In a small air gripper, air lifts this part by 2.28 mm and a spring returns it, over a million times a year. Heights are from the gripper's tail, at rest.
- Bore: 14 mm, roof at 14, end cover up to 4.3. Air flutes break the bore's wall up to 8.85.
- Rod: 3.97 mm, its end at 6.5, with an M2.5 thread for a countersunk screw from below.
- Split guide ring: 14 x 12 x 2.5; apart from the seal, it alone may touch the bore.
- Seal: O-ring 11 x 1.5.
- On the rod: ring magnet 7 x 4.2 x 3, under a rubber ring 1.5 thick that meets the roof at full stroke.
- Spring: 9.2 mm outside, 0.9 wire, 11.8 free, 5.6 solid. It stands round the magnet, against the roof, and must give 12 N at rest at 3.6 N/mm.

Pressure is up to 7 bar: 108 N. 120 a year.

Everything here is round, so the piston is turned from 6061. It measures 13.8 mm, 0.1 mm a side clear of the bore, and is 6.7 mm long, starting 0.3 mm above the cover.

The stops fix the inside. Roof at 14, less stroke, rubber and magnet, puts the magnet's seat at 7.2 mm, the floor of a 9.6 mm cup. A spring on that floor would shut to 4.5 mm, less than its solid 5.6. So a ring groove, 1.5 mm wide and 1.7 deep, lets it down round the magnet. It is then 8.5 mm long at rest, for 12 N, and 6.2 mm when shut.

The guide ring's groove lies low. The seal's gland lies above it, with the cord's middle at 9.7 mm, clear of the flutes. Its floor of 11.35 mm squeezes the cord by under 12%, to keep drag down.

A recess 0.7 mm deep centres the rod, and the screw's head sinks flush.

CAD program (CadQuery, mm):

```python
"""Piston. A cup for the spring, with heights from the gripper's tail."""

import math
import cadquery as cq

CLEAR = {2.5: 2.7, 3: 3.4, 4: 4.5}  # clearance drills
LEAD = 0.3  # lead-in chamfers
ROOF_Z = 14
GUIDE_D = 4
SWING = 20
ROLLER_X = 7
ROLLER_DROP = 4.25
STROKE = ROLLER_DROP + (ROLLER_X * math.sin(math.radians(SWING)) - ROLLER_DROP) / math.cos(math.radians(SWING))
SINK_D = 5.6
ROD_THREAD = 2.5
ROD_PILOT = 0.7
THICK_CORD, PISTON_GLAND_D, PISTON_GLAND_W, PISTON_GLAND_Z = 1.5, 11.35, 1.85, 8.8  # the sliding seal is squeezed by under 12 per cent
PISTON_D, PISTON_Z, PISTON_T, CUP_D = 13.8, 4.6, 6.7, 9.6  # apart from the seal, only its guide ring touches the bore
BAND_BORE = 12
BAND_GROOVE_W = 2.65
BAND_Z = 5.3
MAGNET = (7, 4.2, 3)  # its bore is sold to plus or minus 0.1, and stays clear of the rod
CUP_Z = ROOF_Z - STROKE - THICK_CORD - MAGNET[2]  # the bumper lies on the magnet, and ends the stroke
SPRING_SEAT_W, SPRING_SEAT_DEPTH = 1.5, 1.7  # a ring groove in the cup's floor gives the spring its length


def groove(outside, floor, start, width):
    """Corners of a groove round a plug, from below."""
    return [(outside / 2, start), (floor / 2, start), (floor / 2, start + width), (outside / 2, start + width)]


r, edge, top = PISTON_D / 2, LEAD / 2, PISTON_Z + PISTON_T
piston = (
    cq.Workplane("XZ")
    .polyline([(0, PISTON_Z), (r - edge, PISTON_Z), (r, PISTON_Z + edge), *groove(PISTON_D, BAND_BORE, BAND_Z, BAND_GROOVE_W),
               *groove(PISTON_D, PISTON_GLAND_D, PISTON_GLAND_Z, PISTON_GLAND_W), (r, top - edge), (r - edge, top), (0, top)])
    .close()
    .revolve(360, (0, 0, 0), (0, 1, 0))
)
piston = piston.faces(">Z").workplane(origin=(0, 0, 0)).cboreHole(GUIDE_D, CUP_D, top - CUP_Z, top - CUP_Z + ROD_PILOT)
piston = (
    piston.faces(">Z").workplane(offset=CUP_Z - top, origin=(0, 0, 0))
    .circle(CUP_D / 2)
    .circle(CUP_D / 2 - SPRING_SEAT_W)
    .cutBlind(-SPRING_SEAT_DEPTH)
)
piston = piston.faces("<Z").workplane(origin=(0, 0, 0)).cskHole(CLEAR[ROD_THREAD], SINK_D, 90)

result = piston
```
